Each side of a robot's head has a round ear that clamps the head's shells to the frame and carries a coloured disc. One design serves both sides, so 100 are needed a year. Datum: the shells' flat outer face, on the ear's axis.

- The flat is 82 mm across at its widest, and the ear must cover it.
- Four 2.9 mm screws, with heads 5.5 mm wide and 2.4 high, sit on a 43 mm circle. They must be hidden.
- The disc is 54 mm across and 4.5 thick at its middle. A 12 mm magnet stands 2 mm out of its back.
- The magnet clings to a steel plate, 16 x 1.5 mm, which this part holds.
- The disc comes off with a fingernail, against about 15 N.
- Indoor use, often touched.

Hidden screws and a removable disc lead to one answer: the disc covers the screws. The 43 mm screw circle fits under a 54 mm disc, which sits in a recess 54.5 mm wide and 2.2 deep.

The recess's floor is 4.3 mm thick. Screw pockets 2.5 mm deep sink the 2.4 mm heads and leave 1.8 mm of nylon to clamp with. In the middle, a 12.5 mm bore takes the magnet. The steel plate is glued into a 16.3 mm pocket from behind, so the magnet pulls it against a shoulder and not out of the part.

The outside is 82 mm across, like the flat, and slopes from a 1 mm edge up to the disc. A 12 mm wide notch on the underside lets a nail in below the disc. Pockets on both faces and the notch print in PA12 powder without a tool. The part is then painted silver.

The part in OpenSCAD (millimetres):

```openscad
// Ear ring. The origin is the middle of the head: z points out along the ear's axis, y up, and the shells' flat lies at z = 71.

$fn = 192;
eps = 0.01;

BOND = 0.1;  // glue line
FIT = 0.25;  // play a side in a printed seat
EAR_R = 41;
EAR_X = 71;
EAR_TOP = 77.5;
DISC_D = 54;
CUP_SCREW_Y = 21.5;
EAR_PCD = 2 * CUP_SCREW_Y;
CLEAR = 3.3;  // clearance hole for a 2.9 screw
MAGNET_D = 12;
MAGNET_T = 3;
MAGNET_SUNK = 1;
KEEPER_D = 16;

KEEPER_TOP = BOND + MAGNET_SUNK - MAGNET_T;
EAR_SEAT = EAR_X + 1.8;
DISC_X = EAR_TOP - 2.2;
seat = DISC_D / 2 + FIT;

// Points between a and b on a counterclockwise arc of radius r.
function arc(a, b, r, steps = 24) =
    let (
        d = b - a,
        l = norm(d),
        c = (a + b) / 2 + sqrt(r * r - l * l / 4) * [-d.y, d.x] / l,
        from = atan2(a.y - c.y, a.x - c.x),
        to = atan2(b.y - c.y, b.x - c.x)
    )
    [for (i = [1 : steps - 1])
        let (t = from + (to - from) * i / steps)
        c + r * [cos(t), sin(t)]];

module ring_of(pcd, count, start = 45) {
    for (k = [0 : count - 1])
        rotate([0, 0, start + 360 * k / count])
            translate([pcd / 2, 0, 0])
                children();
}

// A plain hole between two heights.
module bore(d, bottom, top) {
    translate([0, 0, bottom])
        cylinder(d = d, h = top - bottom);
}

// A disc's magnet stands in this straight bore and clings, turned any way, to a steel keeper behind the shoulder.
module keeper_seat(floor) {
    bore(MAGNET_D + 2 * FIT, floor - 8, floor + eps);
    bore(KEEPER_D + 3 * BOND, floor + KEEPER_TOP - 8, floor + KEEPER_TOP);
}

module body() {
    shoulder = [EAR_R, EAR_X + 1];
    rim = [seat + 3, EAR_TOP];
    rotate_extrude()
        polygon(concat(
            [[0, EAR_X], [EAR_R, EAR_X], shoulder],
            arc(shoulder, rim, 14),
            [rim, [seat, EAR_TOP], [seat, DISC_X], [0, DISC_X]]
        ));
}

difference() {
    body();
    keeper_seat(DISC_X);
    // nail notch, underneath
    translate([-12 / 2, -seat - 3 - 11 / 2, DISC_X - 1])
        cube([12, 11, 6]);
    ring_of(EAR_PCD, 4) {
        bore(6.4, EAR_SEAT, DISC_X + eps);
        bore(CLEAR, EAR_X - eps, EAR_SEAT + eps);
    }
}
```
